- Ties a battery strap down to the top of a drone's plastic tank.
- Datum: the tank's flat top, and the midpoint between two M4 threaded inserts that lie 52 mm apart in it. The screws' heads are 7 mm across.
- The strap is hook-and-loop band, 20 mm wide and 2 mm thick. It must be threaded through and looped back by hand.
- Load: two packs, 51 N together, at 3 g and shared by two anchors, come to 77 N. Allow 100 N, straight up, spread over the strap's width.
- Rain and spray chemicals; no edge may cut the strap.
- Four on each drone, 800 a year.

A strap needs a bar to loop round and a gap to pass through, so I bend a strip into a small bridge. It is 12 mm wide and 1.5 mm thick, cut by laser and formed in four bends. The alloy is 5052-H32, which bends to a radius of its own thickness without cracking and stands the wet.

Inside, the bridge is 26 mm wide and 8.5 mm high. That leaves 3 mm on each side of the strap, and height enough to push its end through.

With 100 N over 20 mm of the span, the bar bends by about 0.44 N m. Its section modulus is 4.5 mm³, so it sees 97 MPa, half the alloy's yield.

The feet reach out to 64 mm overall, with 4.5 mm holes 52 mm apart, so the screw heads sit flat and clear of the bends. The feet's corners are rounded to 4 mm, and tumbling takes the edge off the bar where the strap bears.

CAD program (FreeCAD, mm):

```python
"""Strap anchor."""

import FreeCAD as App
import Part
from FreeCAD import Vector

ANCHOR_PITCH = 52
ANCHOR_L = 64
ANCHOR_W = 12
ANCHOR_T = 1.5
ANCHOR_SPAN = 26
ANCHOR_H = 10
CLEAR = {3: 3.4, 4: 4.5}
SIDES = (1, -1)


def near(edges, *points):
    """The section's corner edges that lie nearest to the points."""
    return [min(edges, key=lambda e: e.CenterOfMass.distanceToPoint(Vector(0, *p))) for p in points]


half, wall, top = ANCHOR_L / 2, ANCHOR_SPAN / 2, ANCHOR_H
inner = [(-wall, top - ANCHOR_T), (wall, top - ANCHOR_T), (-wall - ANCHOR_T, ANCHOR_T), (wall + ANCHOR_T, ANCHOR_T)]
outer = [(-wall - ANCHOR_T, top), (wall + ANCHOR_T, top), (-wall, 0), (wall, 0)]

section = [(-half, 0), outer[2], inner[0], inner[1], outer[3], (half, 0), (half, ANCHOR_T), inner[3], outer[1], outer[0], inner[2], (-half, ANCHOR_T)]
points = [Vector(-ANCHOR_W / 2, y, z) for y, z in section]
anchor = Part.Face(Part.makePolygon(points + points[:1])).extrude(Vector(ANCHOR_W, 0, 0))
anchor = anchor.makeFillet(ANCHOR_T, near(anchor.Edges, *inner))
anchor = anchor.makeFillet(2 * ANCHOR_T, near(anchor.Edges, *outer))

corners = [
    e for e in anchor.Edges
    if abs(e.CenterOfMass.y) > half - 0.01 and abs(e.CenterOfMass.x) > ANCHOR_W / 2 - 0.01
]
anchor = anchor.makeFillet(4, corners)

for s in SIDES:
    anchor = anchor.cut(Part.makeCylinder(CLEAR[4] / 2, ANCHOR_H + 2, Vector(0, s * ANCHOR_PITCH / 2, -1)))

result = anchor
Part.show(result)
```
